On each side of a serving robot a tilting rocker carries a drive wheel in front, and this part holds a swivel castor behind it. Measured from the robot's centre line (x) and back from the drive axle (y), the rocker's tail is 34 mm wide about x = 120, ends at y = 110 and has two upright M8 threads at y = 83 and 101, while the castor's 60 mm square top plate, with four 6.2 mm holes on a 48 mm square, centres on x = 70, y = 142; the tops of tail and castor plate both lie 70 mm above the floor. The castor trails by 18 mm and may take 220 N when the drive wheel hangs over a dip, a fixed weight hangs 20 mm above the mounting faces, the rocker tilts 2.5 degrees each way about y = 42, a round shell stands 202 mm from the robot's centre, and 120 are needed a year, half of them for each side.

Tail and castor plate end at the same height, so one flat plate can lie on both, with no step or weld. It is laser-cut from 8 mm mild steel, drilled, tapped and powder-coated.

The plate runs back from the tail and then inward over the castor. The weakest section is at the rear screw hole, where 25 mm of width remains. With the castor trailing straight back, 220 N acts 59 mm behind it: 13 N m on 270 mm³, or 48 MPa in bending. The castor's 50 mm offset inward adds some twist. A 12 mm radius eases the inner corner.

The weight above leaves little room for nuts when the rocker tilts, so the four castor holes are tapped M6 and the screws come up from below. The two tail holes are 9 mm, for M8 screws from above. At the back the outer corner is cut at a slant to stay inside the shell. All holes go straight through, so the same piece, turned over, serves the other side.

The model, in build123d:

```python
"""Castor arm. It lies on the left rocker's tail and carries a rear castor; turned over, it serves on the right. The robot's left is +x and its back +y; z = 0 is the arm's underside, 70 above the floor."""

from build123d import *

REAR_CASTOR = (70, 142)  # as far out as it can swivel inside the shell
CASTOR_HOLES = 48
CASTOR_SEAT = 64
MOTOR_X = 103
ROCKER_W = 34
TAIL_END = 110
CASTOR_ARM_T, CASTOR_ARM_BOLTS = 8, (83, 101)
ROCKER_X = MOTOR_X + ROCKER_W / 2
SIDES = (1, -1)
CLEAR = {3: 3.4, 4: 4.5, 5: 5.5, 6: 6.6, 8: 9}


def grid(wide, long, at=(0, 0)):
    return [(at[0] + a * wide / 2, at[1] + b * long / 2) for a in SIDES for b in SIDES]


ARM_CASTOR_HOLES, ARM_BOLT_HOLES = grid(CASTOR_HOLES, CASTOR_HOLES, REAR_CASTOR), [(ROCKER_X, y) for y in CASTOR_ARM_BOLTS]


def outline(points):
    """A face through corners (x, y) or (x, y, radius)."""
    face = Face(Wire.make_polygon([p[:2] for p in points]))
    for x, y, *radius in points:
        if radius:
            face = face.fillet_2d(radius[0], [face.vertices().sort_by_distance((x, y, 0))[0]])
    return face if face.normal_at().Z > 0 else -face


def plate(shape, thickness, holes):
    """A flat sheet with (places, diameter) of its holes."""
    with BuildPart() as sheet:
        with BuildSketch():
            add(shape)
            for places, hole in holes:
                with Locations(places):
                    Circle(hole / 2, mode=Mode.SUBTRACT)
        extrude(amount=thickness)
    return sheet.part


(x, y), seat, root, (inner, outer) = REAR_CASTOR, CASTOR_SEAT / 2, CASTOR_ARM_BOLTS[0] - 10, (MOTOR_X, MOTOR_X + ROCKER_W)
shape = outline([(inner, root, 3), (outer, root, 3), (outer, TAIL_END, 20), (x + seat - 2, y + seat, 12), (x - seat, y + seat, 6), (x - seat, y - seat, 6), (inner, y - seat, 12)])

result = plate(shape, CASTOR_ARM_T, [(ARM_BOLT_HOLES, CLEAR[8]), (ARM_CASTOR_HOLES, 6)])  # M6 is tapped
```
